The foot of a half-round column, 24 mm in radius and flat against a corner post 65 mm wide, needs a block beneath it that carries the dresser's plinth moulding round the corner. Taking the post's front face and the floor as datums, the column starts at 112 mm; the front plinth board has its back on that face and ends in a 45-degree mitre at the post's inner edge, and the side board is square-ended at the same face, with its back on the post's outer side. Both boards are 24 mm thick with level grain, upright to 85 mm, then a cove of 10 mm radius, a step at 100 mm and a lip 6 mm thick up to 112 mm, while the post's grain is upright; the block takes kicks and floor damp, and 400 are made a year.

The block is glued to the post, so it is maple with its grain upright too, and the two swell together. The front board's grain runs level, so the mitre between them is left dry.

The core of the block is as wide as the post and stands 28 mm out from it. The boards' moulding runs round three sides of that core, which makes the foot 113 mm wide and 52 mm deep. At the top the lip stands 10 mm ahead of the column, so the column has a visible ledge to stand on.

The inner back corner is cut at 45 degrees to meet the front board, and the moulding turns the inside corner without a break. The outer side ends square, for the side board to butt against.

The mitre is planed on a long piece first. The piece is then cut to length and moulded to match the boards.

The part in FreeCAD (millimetres):

```python
"""Right plinth block.

x = 0 is the middle of the post and z = 0 the floor. y = 0 is the front of the core:
the post's front face lies at y = BLOCK_T, and -y points out into the room.
"""

import math

import FreeCAD as App
import Part
from FreeCAD import Vector

POST_W = 65
BLOCK_T = 28
PLINTH_T, PLINTH_H, PLINTH_FACE_H, PLINTH_COVE_R = 24, 112, 85, 10
PLINTH_STEP_Z, PLINTH_LIP = 100, 6


def plinth_section(back):
    cove_top = Vector(PLINTH_COVE_R - PLINTH_T, 0, PLINTH_FACE_H + PLINTH_COVE_R)
    cove_mid = Vector(
        -PLINTH_T + PLINTH_COVE_R * math.sqrt(0.5),
        0,
        cove_top.z - PLINTH_COVE_R * math.sqrt(0.5),
    )
    cove_bottom = Vector(-PLINTH_T, 0, PLINTH_FACE_H)
    outline = Part.makePolygon([
        cove_bottom,
        Vector(-PLINTH_T, 0, 0),
        Vector(back, 0, 0),
        Vector(back, 0, PLINTH_H),
        Vector(-PLINTH_LIP, 0, PLINTH_H),
        Vector(-PLINTH_LIP, 0, PLINTH_STEP_Z),
        Vector(cove_top.x, 0, PLINTH_STEP_Z),
        cove_top,
    ])
    cove = Part.Arc(cove_top, cove_mid, cove_bottom).toShape()
    return Part.Face(Part.Wire(outline.Edges + [cove]))


hand = 1

# The moulding runs across the front and returns along both sides
front = (
    plinth_section(BLOCK_T)
    .rotated(Vector(0, 0, 0), Vector(0, 0, 1), 90)
    .translated(Vector(-POST_W, 0, 0))
    .extrude(Vector(2 * POST_W, 0, 0))
)
side = (
    plinth_section(POST_W / 2)
    .translated(Vector(-POST_W / 2, -POST_W, 0))
    .extrude(Vector(0, 2 * POST_W, 0))
)
sides = side.fuse(side.mirror(Vector(0, 0, 0), Vector(1, 0, 0))).removeSplitter()

# 45 degree mitre at the back corner
mitre_leg = BLOCK_T + PLINTH_T
mitre = Part.Face(Part.makePolygon([
    Vector(-hand * POST_W / 2, BLOCK_T, 0),
    Vector(-hand * (POST_W / 2 + mitre_leg), BLOCK_T, 0),
    Vector(-hand * (POST_W / 2 + mitre_leg), BLOCK_T - mitre_leg, 0),
    Vector(-hand * POST_W / 2, BLOCK_T, 0),
])).extrude(Vector(0, 0, PLINTH_H))

result = front.common(sides).cut(mitre).removeSplitter()
Part.show(result)
```
